A hollow ABS post centres a turning platter in an ABS housing. Put a bearing between them.

Measure from the housing deck's top face. The housing's bore is 30.24 mm at the deck and narrows evenly to 30.0 mm at 12.5 mm below, where its tube ends. The post is 26.1 mm at 1.5 mm above the deck and narrows to 25.84 mm at the tube's end. The platter's underside runs 3 mm above the deck. A thrust washer waits 13.5 mm below the deck, and must meet the tube.

Rollers carry the weight, so the bearing sees only side load: about 22 N from the drive, with slow swings of 45 degrees, and 100 N when somebody twists the platter against its stop. It is fitted from above, by hand press. We need 1,000 a year.

ABS running on ABS would squeak and wear, so a sleeve of acetal goes between. The worst side load, 100 N on 26 × 13.8 mm, is only 0.3 MPa, and a wall of about 2 mm is enough.

Both neighbours taper by 0.55 degrees a side, and the sleeve copies that inside and out. Outside it is about 0.09 mm larger than the housing's bore, a light press that tightens as it goes home. Inside, the moulded gap to the post is about 0.36 mm over the full length, less what the press takes; with a parallel bore it would be tight at one end and loose at the other.

A flange of 36 x 1.5 mm stops the sleeve at the deck and stays 1.5 mm below the platter, which also keeps the sleeve from working out. The lower end stops 0.2 mm short of the tube's end, so the thrust washer meets the housing. Chamfers of 0.5 mm lead in the sleeve and then the post.

The model, in build123d:

```python
"""Centre bush."""

import math
from build123d import *

DECK = 66.5
DRAFT, FIT_DRAFT = 0.7, 0.55  # of bosses and ribs, and of faces that fit
POST_D = 26
BUSH_D = 30
BUSH_END = 54


def peg(d, root, tip, draft=DRAFT, mode=Mode.ADD):
    """A round between two heights at each place in force, d across at its tip and drafted from its root."""
    height, upright = abs(tip - root), (Align.CENTER, Align.CENTER, Align.MIN)
    radii = (d / 2 + height * math.tan(math.radians(draft)), d / 2)
    with Locations((0, 0, min(root, tip))):
        if draft:
            Cone(*(radii if root < tip else radii[::-1]), height, align=upright, mode=mode)
        else:
            Cylinder(d / 2, height, align=upright, mode=mode)


def hole(d, mouth, end, draft=0):
    peg(d, mouth, end, draft, Mode.SUBTRACT)


with BuildPart() as bush:
    peg(BUSH_D + 6, DECK, DECK + 1.5, 0)
    peg(BUSH_D + 0.09, DECK, BUSH_END + 0.2, FIT_DRAFT)
    chamfer(bush.edges().sort_by(Axis.Z)[0], 0.5)
    hole(POST_D + 0.2, DECK + 1.5, BUSH_END + 0.2, FIT_DRAFT)
    chamfer(bush.faces().sort_by(Axis.Z)[-1].inner_wires()[0].edges(), 0.5)

result = bush.part
```
